- Covers the gears of a hobby servo, steadies their upper ends, stops the shaft's travel and carries the mounting ears.
- Datum: centre of the servo's base; x toward the lead, z up, mm.
- Middle case meets it at z 28.5, outline 40.2 x 20, with sockets for two 3 mm dowels at (±17.7, 7.6), 1.9 deep. Its lip, 0.7 thick, stands 0.9 up inside this part, 1.1 in from the outline, and leaves the corners free for the screws. Four 2 x 34 tapping screws come up at (±17.7, ±7.6) to z 35.8.
- Upper shaft bearing 10 x 2.5 at x 10, underside z 39.5; 200 N radial.
- Two pin seats, 4 x 1.75, at x -1 and -10, lower faces at z 39.25.
- Under them turn two idle gears, their pinions up to z 39: the third wheel at x -1, 14.5 across, z 36.5 to 38.9, and another at x -10, 15 across, z 28.5 to 30, with a hub 10 across up to z 35.7.
- Output wheel 17.5 across at x 10, up to z 35.9. Its 2 mm stop pin, at radius 6, reaches z 38.3 with a 0.3 chamfer, and must stop 95° either side of +x, with 245 N.
- Horn starts at z 43.6.
- Brackets: four M4 screws on 49.5 x 10, ears' underside z 28.5, 54.5 overall.
- Label 11 x 16 on top. Dry indoor use; 50,000 a year.

The wheel nearly fills the width: 17.5 mm in a 20 mm case. I cut a round pocket with 0.3 mm of room about it, which leaves the side walls about 0.87 mm there. Glass-filled nylon, injection moulded with 0.6° of draft, fills that and stays stiff.

The pin seats end at z 41, so the deck stands at 42. That leaves 0.8 mm over one, under the label's recess, and 0.75 mm over the other, under a shallow groove. A conical boss rises to 42.9 round the bearing, 0.7 mm short of the horn. The bearing's 200 N spreads over 10 x 2.5 mm, only 8 MPa.

Each stop is a 3 mm thick block hanging from the ceiling, cupped to the pin. They share 1.5 mm of height below the pin's chamfer, so 245 N over about 1.8 x 1.5 mm is 91 MPa; a flat face would put it on a line.

Both dowels are moulded on, hollow, round two of the screws, so they cost no extra room. The ears are 2.8 mm thick with a rib each, and their 4.4 mm holes open to the tips.

CAD program (CadQuery, mm):

```python
"""Top case."""

import cadquery as cq
from math import atan2, cos, radians, sin, sqrt, tan

CASE_L, CASE_W, CASE_R = 40.2, 20.0, 1.3
TOP_SEAM = 28.5
DRAFT = 0.6
SHOULDER = [(-CASE_L / 2, 38.0), (-4.0, 40.4), (13.2, 41.5)]  # the arc that the side walls end in
SHOULDER_EDGE_R = 0.45
BEVEL_X, BEVEL_SLOPE = SHOULDER[2][0], 0.52
CROWN_Z, CROWN_FOOT_Z = 42.0, 37.5
CROWN_W, CROWN_FOOT_W = 17.8, 18.6
CROWN_X, CROWN_FOOT_X, CROWN_END_X = -16.4, -18.0, 19.3
CROWN_CORNER_R, CROWN_EDGE_R = 0.9, 0.35
BOSS_Z, BOSS_D, BOSS_ANGLE, BOSS_FOOT_R = 42.9, 11.5, 39, 0.6
GROOVE_X, GROOVE_W, GROOVE_DEPTH = -3.1, 0.5, 0.25
BOW_X, BOW_R, BOW_BLEND_R = -3.7, 3.1, 0.5
LABEL_X, LABEL_L, LABEL_W, LABEL_R, LABEL_T, LABEL_PLAY = -10.0, 11.0, 16.0, 0.7, 0.2, 0.15
LUG_L, LUG_W, LUG_T, LUG_R, LUG_ROOT_R = 54.5, 18.5, 2.8, 2.4, 0.4
LUG_PITCH_X, LUG_PITCH_Y, LUG_HOLE_D, LUG_GAP = 49.5, 10.0, 4.4, 2.5
RIB_T, RIB_END_X, RIB_ROOT_H, RIB_TIP_H, RIB_R = 1.2, 25.7, 2.5, 1.0, 0.35
WALL, GEAR_WALL, INSIDE_R, LEAD_IN = 1.2, 1.0, 0.3, 0.3
CEILING = CROWN_Z - WALL
SCREW_X = 17.7
SCREW_Y = 7.6
SCREW_D = 2.0
SCREW_PILOT_D = 1.6
GEAR_COLUMN_R = 1.8
DOWEL_D = 3.0
DOWEL_L = 1.6
OUTPUT_X, MIDDLE_X, MOTOR_X = 10.0, -1.0, -10.0
WHEEL_MODULE, WHEEL_TEETH = 0.5, 33
WHEEL_TIP_D = WHEEL_MODULE * (WHEEL_TEETH + 2)
EDGE = 0.15  # the bearing seat's mouth is wider by this, on the radius
GEAR_FLOAT = 0.25
HUB = 0.1  # each pinion stands this far out of its wheel, and takes the thrust
THIRD_FACE = 2.4
SEAT_D, SEAT_L, SEAT_GRIP = 4.0, 1.75, 0.03  # the brass seats are knurled, and pressed into smooth sockets
THIRD_PINION_TOP = 39.0
THIRD_WHEEL_Z = THIRD_PINION_TOP - HUB - THIRD_FACE
TOP_SEAT_Z = THIRD_PINION_TOP + GEAR_FLOAT
TRAVEL, OVERTRAVEL = 90, 5  # the controller's travel each way, and the way on to the stops
SHAFT_HOLE_D = 6.3
UPPER_BEARING_D, UPPER_BEARING_W, UPPER_BEARING_Z = 10.0, 2.5, 39.5
BEARING_GRIP = 0.06
END_PLAY = 0.1
UPPER_RELIEF_D = 8.4
WHEEL_ROOM = 0.3
STOP_R = 6.0
STOP_PIN_D = 2.0
STOP_T, STOP_CUP, STOP_Z = 3.0, 0.6, THIRD_WHEEL_Z  # each stop is cupped to the pin, which brings 245 N at stall
CORNERS = [(i * SCREW_X, j * SCREW_Y) for i in (-1, 1) for j in (-1, 1)]
DOWELS = [(k * SCREW_X, SCREW_Y) for k in (1, -1)]


def level(z):
    return cq.Workplane("XY", origin=(0, 0, z))


def lean(height):
    """What the draft takes off over that height."""
    return height * tan(radians(DRAFT))


def bevel_z(x, top):
    return top - BEVEL_SLOPE * (x - BEVEL_X)


def rounded_plan(length, width, radius):
    return cq.Sketch().rect(length, width).vertices().fillet(radius).reset()


def room_plan():
    """The case's outline, set in by the wall, less the four screw columns."""
    column_x, column_y = SCREW_X - GEAR_COLUMN_R, SCREW_Y - GEAR_COLUMN_R
    return (
        cq.Sketch()
        .rect(CASE_L - 2 * GEAR_WALL, CASE_W - 2 * GEAR_WALL)
        .rarray(CASE_L, CASE_W, 2, 2)
        .rect(CASE_L - 2 * column_x, CASE_W - 2 * column_y, mode="s")
        .reset()
        .vertices(">X or <X or >Y or <Y")
        .fillet(INSIDE_R + 0.3)
        .reset()
        .vertices(cq.selectors.BoxSelector((-SCREW_X, -SCREW_Y, -1), (SCREW_X, SCREW_Y, 1)))
        .fillet(GEAR_COLUMN_R)
        .reset()
    )


def drafted(plan, start, end, angle=DRAFT):
    """A prism from `plan` at the height `start` to the height `end`, which narrows by the draft."""
    return level(start).placeSketch(plan).extrude(end - start, taper=angle)


def above_shoulder(drop=0.0):
    """What lies above the top case's curved shoulder, lowered by `drop`."""
    arc = [(x, z - drop) for x, z in SHOULDER]
    return (
        cq.Workplane("XZ")
        .moveTo(*arc[0])
        .threePointArc(arc[1], arc[2])
        .lineTo(CASE_L / 2, bevel_z(CASE_L / 2, arc[2][1]))
        .lineTo(CASE_L / 2, BOSS_Z)
        .lineTo(-CASE_L / 2, BOSS_Z)
        .close()
        .extrude(CASE_W, both=True)
    )


def crown(inset=0.0):
    """The raised deck of the top case, or with `inset` the room under it."""
    top, foot, end = CROWN_Z - inset, CROWN_FOOT_Z - 1.5 * inset, CROWN_END_X - inset
    half, half_foot = CROWN_W / 2 - inset, CROWN_FOOT_W / 2 - inset
    across = (
        cq.Workplane("YZ")
        .polyline([(-half_foot, foot), (half_foot, foot), (half, top), (-half, top)])
        .close()
        .extrude(CASE_L / 2, both=True)
    )
    deck = (
        cq.Workplane("XZ")
        .polyline([(CROWN_FOOT_X + inset, foot), (end + 0.1, foot), (end, bevel_z(end, top)), (BEVEL_X, top), (CROWN_X + inset, top)])
        .close()
        .extrude(CASE_W / 2, both=True)
        .intersect(across)
    )
    deck = (
        deck.edges()
        .filter(lambda e: e.Center().x < CROWN_X + inset and e.BoundingBox().zlen > 1)
        .fillet(CROWN_CORNER_R)
    )
    return (
        deck.edges()
        .filter(lambda e: e.Center().z > foot + 0.1 and (e.Center().x > 0 or e.BoundingBox().zlen < 1))
        .fillet(CROWN_EDGE_R)
    )


def gear_room():
    """The hollow of the top case, with the columns, bosses and stops that stand in it."""
    wheel_r = WHEEL_TIP_D / 2 + WHEEL_ROOM + lean(STOP_Z - TOP_SEAM)
    wheel = cq.Sketch().push([(OUTPUT_X, 0)]).circle(wheel_r)
    seats = cq.Sketch().push([(MIDDLE_X, 0), (MOTOR_X, 0)]).circle(SEAT_D / 2 + WALL)
    bearing = cq.Sketch().push([(OUTPUT_X, 0)]).circle(UPPER_BEARING_D / 2 + WALL)
    pin_angle = radians(TRAVEL + OVERTRAVEL)
    pin_x, pin_y = OUTPUT_X + STOP_R * cos(pin_angle), STOP_R * sin(pin_angle)
    stop_l, stop_w = STOP_T + STOP_CUP, CASE_W / 4
    stop_x = pin_x - STOP_PIN_D / 2 + STOP_CUP - stop_l / 2
    stop_y = UPPER_BEARING_D / 2 + 0.1 + stop_w / 2
    stops = (
        cq.Sketch()
        .push([(stop_x, stop_y), (stop_x, -stop_y)])
        .rect(stop_l, stop_w)
        .reset()
        .push([(pin_x, pin_y), (pin_x, -pin_y)])
        .circle(STOP_PIN_D / 2, mode="s")
        .reset()
    )
    return (
        cq.Workplane("XY")
        .box(CASE_L, CASE_W, CEILING, centered=(True, True, False))
        .cut(above_shoulder(WALL))
        .union(crown(WALL))
        .intersect(drafted(room_plan(), TOP_SEAM, CEILING))
        .union(drafted(wheel, TOP_SEAM, STOP_Z))
        .cut(drafted(seats, CEILING, TOP_SEAT_Z, 2))
        .cut(drafted(bearing, CEILING, UPPER_BEARING_Z, 2))
        .cut(drafted(stops, CEILING, STOP_Z))
    )


def lug_rib():
    """The rib on the lug toward +x, with its back rounded."""
    root_x = CASE_L / 2 - WALL / 2
    return (
        cq.Workplane("XZ")
        .polyline([(root_x, TOP_SEAM), (RIB_END_X, TOP_SEAM), (RIB_END_X - 0.2, lug_top + RIB_TIP_H), (root_x, lug_top + RIB_ROOT_H)])
        .close()
        .extrude(RIB_T / 2, both=True)
        .edges()
        .filter(lambda e: e.Center().x > root_x + 0.1 and e.Center().z > TOP_SEAM + 0.1)
        .fillet(RIB_R)
    )


lug_top = TOP_SEAM + LUG_T
cone_h = BOSS_Z - bevel_z(CROWN_END_X, CROWN_Z)
case = drafted(rounded_plan(CASE_L, CASE_W, CASE_R), TOP_SEAM, CROWN_Z).cut(above_shoulder())
case = (
    case.edges()
    .filter(lambda e: e.BoundingBox().zmin > lug_top and e.BoundingBox().ylen < CASE_W - 1)
    .fillet(SHOULDER_EDGE_R)
    .union(crown())
)
boss = cq.Solid.makeCone(
    BOSS_D / 2 + cone_h * tan(radians(BOSS_ANGLE)), BOSS_D / 2, cone_h, cq.Vector(OUTPUT_X, 0, BOSS_Z - cone_h)
)
case = case.union(cq.Workplane(obj=boss).rotate((OUTPUT_X, 0, 0), (OUTPUT_X, 0, 1), 180))
case = (
    case.faces("%CONE")
    .sort(lambda f: f.Area())[-1]
    .edges("not %LINE")
    .filter(lambda e: e.Center().z < BOSS_Z - 0.1)
    .fillet(BOSS_FOOT_R)
)
case = case.edges(">Z").fillet(CROWN_EDGE_R)

# Lugs with open holes, and their ribs
lugs = (
    rounded_plan(LUG_L, LUG_W, LUG_R)
    .rarray(LUG_PITCH_X, LUG_PITCH_Y, 2, 2)
    .circle(LUG_HOLE_D / 2, mode="s")
    .reset()
    .rarray(LUG_L, LUG_PITCH_Y, 2, 2)
    .rect(LUG_L - LUG_PITCH_X, LUG_GAP, mode="s")
    .reset()
)
case = case.union(drafted(lugs, TOP_SEAM, lug_top))
blend_x = CASE_L / 2 - lean(LUG_T + LUG_ROOT_R)
blend_mid = LUG_ROOT_R * (1 - sqrt(0.5))
blend = (  # blend at the lugs' roots
    cq.Workplane("XZ")
    .moveTo(blend_x, lug_top)
    .lineTo(blend_x + LUG_ROOT_R, lug_top)
    .threePointArc((blend_x + blend_mid, lug_top + blend_mid), (blend_x, lug_top + LUG_ROOT_R))
    .close()
    .extrude(CASE_W / 2 - CASE_R, both=True)
)
case = case.union(blend).union(blend.mirror("YZ"))
rib = lug_rib()
case = case.union(rib).union(rib.mirror("YZ"))

# Bowed groove across the deck, and the label's recess
bend_r = BOW_BLEND_R + GROOVE_W / 2
bend_x = GROOVE_X + bend_r - BOW_X
bend_y = sqrt((BOW_R + bend_r) ** 2 - bend_x**2)
bow_angle = atan2(bend_y, bend_x)
groove = level(CROWN_Z).moveTo(GROOVE_X - GROOVE_W / 2, CROWN_FOOT_W / 2)
for j in (1, -1):  # down the one side and back up the other
    x, r = GROOVE_X + j * GROOVE_W / 2, BOW_R + j * GROOVE_W / 2
    bow_x, bow_y = BOW_X + r * cos(bow_angle), r * sin(bow_angle)
    groove = (
        groove.lineTo(x, j * CROWN_FOOT_W / 2)
        .lineTo(x, j * bend_y)
        .tangentArcPoint((bow_x, j * bow_y), relative=False)
        .threePointArc((BOW_X + r, 0), (bow_x, -j * bow_y))
        .tangentArcPoint((x, -j * bend_y), relative=False)
        .lineTo(x, -j * CROWN_FOOT_W / 2)
    )
case = case.cut(groove.close().extrude(-GROOVE_DEPTH))
label = rounded_plan(LABEL_L + 2 * LABEL_PLAY, LABEL_W + 2 * LABEL_PLAY, LABEL_R + LABEL_PLAY)
case = case.cut(level(CROWN_Z).center(LABEL_X, 0).placeSketch(label).extrude(-LABEL_T))

# Gear room, bearing seat, sockets of the pin seats, dowels and screw pilots
case = case.cut(gear_room())
seat_r = (UPPER_BEARING_D - BEARING_GRIP) / 2
bearing_seat = (
    cq.Workplane("XZ", origin=(OUTPUT_X, 0, UPPER_BEARING_Z))
    .polyline([
        (0, 0),
        (seat_r + EDGE, 0),
        (seat_r, LEAD_IN),
        (seat_r, UPPER_BEARING_W),
        (UPPER_RELIEF_D / 2, UPPER_BEARING_W),
        (UPPER_RELIEF_D / 2, UPPER_BEARING_W + END_PLAY),
        (SHAFT_HOLE_D / 2, UPPER_BEARING_W + END_PLAY),
        (SHAFT_HOLE_D / 2, BOSS_Z - UPPER_BEARING_Z),
        (0, BOSS_Z - UPPER_BEARING_Z),
    ])
    .close()
    .revolve(360, (0, 0, 0), (0, 1, 0))
)
case = case.cut(bearing_seat)
case = case.cut(
    level(TOP_SEAT_Z).pushPoints([(MIDDLE_X, 0), (MOTOR_X, 0)]).circle((SEAT_D - SEAT_GRIP) / 2).extrude(SEAT_L)
)
case = case.union(level(TOP_SEAM).pushPoints(DOWELS).circle(DOWEL_D / 2).extrude(-DOWEL_L))
case = case.edges("<Z").chamfer(LEAD_IN)
for x, y in CORNERS:
    mouth = TOP_SEAM - DOWEL_L * ((x, y) in DOWELS)
    depth = (SHOULDER[0][1] if x < 0 else bevel_z(x + SCREW_PILOT_D / 2, SHOULDER[2][1])) - GEAR_WALL - mouth
    start = cq.Vector(x, y, mouth)
    case = case.cut(cq.Workplane(obj=cq.Solid.makeCone(SCREW_PILOT_D / 2, SCREW_PILOT_D / 2 - lean(depth), depth, start)))
    case = case.cut(cq.Workplane(obj=cq.Solid.makeCone(SCREW_D / 2, SCREW_PILOT_D / 2 - 0.1, 0.6, start)))

result = case
```
